- Encloses the cells of a mower's battery, which the customer pushes up through a hatch
- Datum: the inner floor of the battery's cover, on the pack's middle; z up, mm
- Cover: a locating rib 1.5 high, 52.2 × 119.7 inside, corners about 6; same plastic family as may be chosen here
- Hatch to pass: 56 × 124
- Cell stack: 46.5 × 114 up to 69; a protection board on top, 40 × 96, ends at 78.6 and rests on foam
- Socket on the board: 13.8 × 9.6, at y -11.25, rises to 89 and must stay in reach
- Stack weighs 0.75 kg; a dropped carton at 30 g makes it push up with 220 N
- Lithium cells: the case must not feed a flame
- 20,000 a year; never reopened

Flame resistance comes first with lithium cells, so the case is PC-ABS of class V0. It is also tough in a fall and welds well to a cover of the same plastic.

The shape is a box open at the bottom, 52 × 119.5 mm and 83 mm high, with 2 mm walls. It drops inside the cover's rib and is welded there, which saves screws on a pack that nobody reopens. The cover's floor is flat, and on a flat foot an ultrasonic weld would take only in patches. So the foot has a pointed ridge all round, 0.5 mm high and 60° at its tip, which melts first. The case is moulded 83.5 mm high with it, and stands 83 mm high once welded. It passes the hatch with about 2 mm on each side.

Half a degree of draft lets so deep a box leave its mould. More would not fit: at the stack's upper end only about 0.2 mm a side is left.

Two ribs under the roof, at y ±25, reach down to the protection board at 78.6 mm. They hold the stack against its foam, so in a fall it presses on them instead of gaining speed across a gap. A window, 1 mm larger than the socket all round, lets it through the roof.

CAD program (FreeCAD, mm):

```python
"""Battery case. The brief's datum, the cover's inner floor, lies at z = 60 here."""

import math
import FreeCAD as App
import Part
from FreeCAD import Vector

RIB_DRAFT = 0.5
RIB = 2
CELL_L = 70
CELL_PITCH = 22.5
CELL_Z = 62.3
STRAP_T = 0.3
FOAM_SET = 2
PACK_SIZE, PACK_FOOT, PACK_TOP, PACK_SOCKET_Y = (52, 119.5, 6), 60, 143, -CELL_PITCH / 2  # the socket's tails hang free between two of the metal straps that join the cells
BMS_SIZE = (40, 96, 4)
RIDGE_W, RIDGE_H, RIDGE_DRAFT = 0.6, 0.5, 30  # under the foot, for the weld: 60 degrees at its tip
MINI_FIT = (4.2, 1.2, 9.6, 12.8, 22.5)  # pitch, length beyond the ways, width, height, height with the plug
BATTERY_WAYS = 3  # ways in a row


def slope(angle):
    return math.tan(math.radians(angle))


def outline(size, inset=0, z=0):
    """The closed wire of an oblong (length, width, corner radius), drawn inset inside it at height z."""
    length, width, radius = size
    x, y = length / 2 - inset, width / 2 - inset
    if not radius:
        return Part.makePolygon([Vector(-x, -y, z), Vector(x, -y, z), Vector(x, y, z), Vector(-x, y, z), Vector(-x, -y, z)])
    r = radius - inset
    m = r * (1 - math.sqrt(0.5))
    turns = [
        (Vector(-x, -y + r, z), Vector(-x + m, -y + m, z), Vector(-x + r, -y, z)),
        (Vector(x - r, -y, z), Vector(x - m, -y + m, z), Vector(x, -y + r, z)),
        (Vector(x, y - r, z), Vector(x - m, y - m, z), Vector(x - r, y, z)),
        (Vector(-x + r, y, z), Vector(-x + m, y - m, z), Vector(-x, y - r, z)),
    ]
    edges = []
    for turn, after in zip(turns, turns[1:] + turns[:1]):
        edges.append(Part.Arc(*turn).toShape())
        edges.append(Part.LineSegment(turn[-1], after[0]).toShape())
    return Part.Wire(edges)


def prism(size, z0, z1, draft, inset=0):
    """An outline at z0, extruded to z1 and narrowing by the draft."""
    if not draft:
        return Part.Face(outline(size, inset, z0)).extrude(Vector(0, 0, z1 - z0))
    return Part.makeLoft([outline(size, inset, z0), outline(size, inset + abs(z1 - z0) * slope(draft), z1)], True, True)


CELL_TOP = CELL_Z + CELL_L
BMS_Z = CELL_TOP + STRAP_T + FOAM_SET
PACK_WINDOW = (BATTERY_WAYS * MINI_FIT[0] + MINI_FIT[1] + 2, MINI_FIT[2] + 2, 1)

case = prism(PACK_SIZE, PACK_FOOT, PACK_TOP, RIB_DRAFT)
case = case.cut(prism(PACK_SIZE, PACK_FOOT, PACK_TOP - RIB, RIB_DRAFT, RIB))

# the ridge melts in the weld, and lets the foot down onto the cover's floor
ridge_out = prism(PACK_SIZE, PACK_FOOT, PACK_FOOT - RIDGE_H, RIDGE_DRAFT, (RIB - RIDGE_W) / 2)
ridge_in = prism(PACK_SIZE, PACK_FOOT, PACK_FOOT - RIDGE_H, -RIDGE_DRAFT, (RIB + RIDGE_W) / 2)
case = case.fuse(ridge_out.cut(ridge_in))

rib = prism((PACK_SIZE[0] - 4, 1.6, 0), PACK_TOP - 1, BMS_Z + BMS_SIZE[2], RIB_DRAFT)  # hold the stack down
case = case.multiFuse([rib.translated(Vector(0, y, 0)) for y in (25, -25)]).removeSplitter()

window = prism(PACK_WINDOW, PACK_TOP - RIB, PACK_TOP, 0)
case = case.cut(window.translated(Vector(0, PACK_SOCKET_Y, 0)))

result = case
Part.show(result)
```
